A carriage that slides up and down a column needs something that shows its height against a fixed scale. The carriage has a flat rear face that ends at the side of a wing; take that end as datum. Two M3 threads lie 8 and 18 mm inboard of it, at one height. The face is flat to 24 mm inboard, where a hollow 10 mm radius begins and rises to the rear.

Seen from behind, the scale is a vertical strip between 24 and 29 mm outboard. It faces mostly sideways, to the setter, and its marks start near its rear edge. It is glued to an upright whose rearmost surface lies 2 mm in front of the carriage's rear face. Carriage and part travel 207 mm in all, at up to 0.3 m/s. The part must be seen from a few steps away and survive a knock from a sleeve or a spanner. 300 are needed each year.

The mounting face already lies 2 mm behind the upright, so a flat strip screwed to it passes the scale without a bend. I laser-cut it from 2.66 mm DC01, which is stiff enough for a knock, and powder coat it red.

It is about 58 mm long and 12 mm wide. From 5 mm inboard of the inner screw it runs to 35 mm beyond the wing's end. That is past the whole scale, so a setter at the side sees its end next to the marks. The last 8 mm taper to a point on the screws' centre line, and that line is the one to read.

The inner end lies 23 mm inboard of the wing's end, 1 mm short of the radius that ends the flat face. A strip 2 mm longer there would reach 1 mm over that radius, ride up by about 0.07 mm and not lie flat.

Two 3.4 mm holes, 10 mm apart, keep it from turning, which a single screw would allow after the first knock. The tip has a 1 mm radius and its shoulders 3 mm, since hands work close by.

The model, in CadQuery:

```python
"""Pointer. x runs outboard, with the wing's end at x = 100; y runs up from the screws' line; z runs forward, and the face at z = STOUT lies on the carriage."""

import cadquery as cq

CLEAR = {3: 3.4, 4: 4.5, 5: 5.5, 6: 6.6, 8: 9, 10: 11}
STOUT = 2.66
POINTER_SCREW_Y = (82, 92)


def make_pointer():
    return (
        cq.Workplane("XY")
        .polyline([(77, -6), (128, -6), (136, 0), (128, 6), (77, 6)])  # the inner end stays clear of the carriage's radius, which begins at x = 76
        .close()
        .extrude(STOUT)
        .edges("|Z").filter(lambda e: abs(e.Center().x - 128) < 0.1).fillet(3)
        .edges("|Z and (<X or >X)").fillet(1)
        .faces(">Z").workplane(origin=(0, 0, 0))
        .pushPoints([(y, 0) for y in POINTER_SCREW_Y])
        .hole(CLEAR[3])
    )


result = make_pointer()
```
